- Seals the front frame of an outdoor camera housing against rain and dust, IP54.
- Datum: the frame's centre. Its flat back is 87.2 mm wide and 123.2 high, with corners of 12.6.
- The housing's ledge faces it, with an opening of 76 x 112 and corners of 7.
- Four screws at x = ±38.5, y = ±44 pass through round bosses, 8 in diameter, that stand on the ledge and hold the frame 1.3 mm off it.
- Inside each boss the ledge continues on a round lobe, 16 in diameter. A camera passes between the lobes, so nothing may reach further in.
- The frame is plastic and bows between screws; it must not be forced.
- The frame comes off for service with the seal on it.
- 160 seals a year.

A screw hole through a seal is a leak path, so the sealing line has to run inside all four screws. I cut the gasket as one closed loop, 5.6 mm wide on the straights. At each boss it swings inward round the 16 mm lobe. There a notch 8.6 wide, open to the outside, clears the boss by 0.3, and 3.7 mm of unbroken foam remains between screw and interior.

The bosses set the gap at 1.3 mm. Foam of 2 mm is squeezed by 35 per cent there. Where the plastic frame bows out a little between the screws, some squeeze is left. The foam must be soft and closed-cell, or it would bend the frame itself.

The roots of the lobes are rounded to 1 mm, so the strip doesn't tear when handled. The laser cuts the shape from sheet, and it is bonded to the frame's back.

CAD program (FreeCAD, mm):

```python
"""Bezel gasket. y is up, and the frame's centre is at x = 0, y = 5."""

import math
import FreeCAD as App
import Part
from FreeCAD import Vector

SIDES = (-1, 1)


def grid(dx, dy, x=0, y=0):
    return [(x + i * dx / 2, y + j * dy / 2) for i in SIDES for j in SIDES]


def inset(box, wall):
    """The same outline a wall's thickness further in."""
    x0, x1, y0, y1, r = box
    return x0 + wall, x1 - wall, y0 + wall, y1 - wall, r - wall


def rounded_box(x0, x1, y0, y1, r, height):
    """A plate on z = 0 with its upright edges rounded."""
    box = Part.makeBox(x1 - x0, y1 - y0, height, Vector(x0, y0, 0))
    return box.makeFillet(r, [e for e in box.Edges if e.BoundBox.ZLength > height / 2])


POD_ROWS = [(-127, 107, 127, -3, 17, 9), (-124, 97, 136, -14, 27, 17), (-117, 84, 145, -29, 41, 27), (-100, 73, 153, -44, 54, 31), (-70, 66, 159, -54, 64, 30), (-35, 64, 162, -60, 69, 27),
            (0, 64, 163, -63, 72, 24), (35, 64, 163, -64, 73, 21), (70, 64, 163, -64, 73, 19), (102, 64, 162, -62, 72, 18)]
POD_FACE = POD_ROWS[-1][1:]
POD_X, POD_Z = (POD_ROWS[-1][1] + POD_ROWS[-1][2]) / 2, (POD_ROWS[-1][3] + POD_ROWS[-1][4]) / 2
BEZEL_INSET = 5
GASKET_T = 2
LEDGE = 11
BEZEL_SCREWS, BEZEL_BOSS_D = grid(77, 88, 0, POD_Z), 8  # above and below the way of the camera
LOBE_D = 16
LOBE_BLEND = 1
GASKET_NOTCH = BEZEL_BOSS_D + 0.6
BEZEL_LOBES = [App.Placement(Vector(x, z, 0), App.Rotation(Vector(0, 0, 1), 0 if x > 0 else 180)) for x, z in BEZEL_SCREWS]  # x looks outward

gasket = rounded_box(*inset(POD_FACE, BEZEL_INSET + 0.4), GASKET_T)
opening = rounded_box(*inset(POD_FACE, LEDGE), GASKET_T)
gasket.translate(Vector(-POD_X, 0, 0))
opening.translate(Vector(-POD_X, 0, 0))

# The opening leaves a lobe around each screw, blended into its edge
lobe = Part.makeCylinder(LOBE_D / 2, GASKET_T)
for place in BEZEL_LOBES:
    opening = opening.cut(lobe.transformed(place.toMatrix()))


def meets_lobe(edge):
    """Whether an upright edge lies on the rim of a lobe."""
    c = edge.CenterOfMass
    return edge.BoundBox.ZLength > GASKET_T / 2 and any(
        abs(math.hypot(c.x - x, c.y - z) - LOBE_D / 2) < 1e-3 for x, z in BEZEL_SCREWS)


opening = opening.makeFillet(LOBE_BLEND, [e for e in opening.Edges if meets_lobe(e)])
gasket = gasket.cut(opening)

# Notches for the screw bosses, open to the outside
notch = Part.makeCylinder(GASKET_NOTCH / 2, GASKET_T).fuse(
    Part.makeBox(GASKET_NOTCH, GASKET_NOTCH, GASKET_T, Vector(0, -GASKET_NOTCH / 2, 0))).removeSplitter()
for place in BEZEL_LOBES:
    gasket = gasket.cut(notch.transformed(place.toMatrix()))

result = gasket.removeSplitter()
Part.show(result)
```
